- In a wafer aligner, a compression spring takes part of the lift's weight. This part supports the spring's lower end and keeps it in place.
- Datum: the top of the carriage plate, on the spring's axis. The plate is 6 mm thick. It can be reached from below until it is screwed flat onto the carriage.
- The spring is 13 mm outside, of 0.8 mm wire, 48 mm long when free, with closed ends.
- Its upper seat, in the lift's deck, is 71 mm above the datum when raised and 56 mm when lowered. There the spring must be 30 and 15 mm long.
- It pushes with 4 N raised and 7 N lowered.
- To the right, a plate of the lift moves up and down 7.5 mm from the axis. To the left, an air fitting stands 8 mm from it.
- The area is a cleanroom, so wear dust is unwelcome. 15 to 35 °C.
- Yearly need: 300.

A spring 30 mm long under a seat at 71 mm needs its lower end at 41 mm, so the part is a pedestal of that height.

It is 13 mm in diameter, the same as the spring, which gives the end coil a full seat. There is little room for more: 1 mm remains to the moving plate and 1.5 mm to the air fitting.

A spigot of 11 mm centres the spring, whose inside is 11.4 mm. It is only 2 mm high, so it stays in the closed end and the working coils don't rub on it. A 0.5 mm chamfer leads the spring on.

The load is tiny: 7 N / 126 mm² at the threaded foot = 0.06 MPa. Plastic is therefore strong enough, and acetal lets the spring's end turn a little without steel scraping on metal. The shape is round throughout, so it is turned from bar. One countersunk M3 screw from below holds it, with its head flush in the plate.

The model, in CadQuery:

```python
"""Spring guide. A pedestal, whose spigot enters only the spring's closed end."""

import cadquery as cq

PITCH = {2.5: 0.45, 3: 0.5, 4: 0.7, 5: 0.8, 6: 1}
THREAD_DEPTH = {2.5: 6.5, 3: 8, 4: 10}  # of blind holes
CARRIAGE_Z = 114
CARRIAGE_H = 35
LIFT_STROKE = 15  # the lift's travel from raised to lowered
PLATE_Z = CARRIAGE_Z + CARRIAGE_H
PLATE_T = 6
PLATE_TOP = PLATE_Z + PLATE_T
CYLINDER_L = 37
PISTON_ROD_OUT = 3.5
PISTON_ROD_TOP = PLATE_TOP + CYLINDER_L + PISTON_ROD_OUT + LIFT_STROKE
FLOAT_FLANGE_T = 14
DECK_Z = PISTON_ROD_TOP + FLOAT_FLANGE_T
SPRING_D = 13
SPRING_L = 30
SPRING_SEAT_DEPTH = 1.5
SPRING_SPIGOT_D = 11
SPRING_SPIGOT_L = 2
SPRING_Z = DECK_Z + SPRING_SEAT_DEPTH - SPRING_L
LEAD_IN = 0.5


def tapped(body, face, m, depth=None):
    """A blind thread, with the tap drill running on for two pitches."""
    depth = depth or THREAD_DEPTH[m]
    body = body.faces(face).workplane().hole(m - PITCH[m], depth + 2 * PITCH[m])
    return body.faces(face).workplane().hole(m, depth)


height = SPRING_Z - PLATE_TOP
guide = (
    cq.Workplane("XY")
    .circle(SPRING_D / 2)
    .extrude(height)
    .faces(">Z")
    .workplane()
    .circle(SPRING_SPIGOT_D / 2)
    .extrude(SPRING_SPIGOT_L)
    .faces(">Z")
    .edges()
    .chamfer(LEAD_IN)
)
guide = tapped(guide, "<Z", 3)

result = guide
```
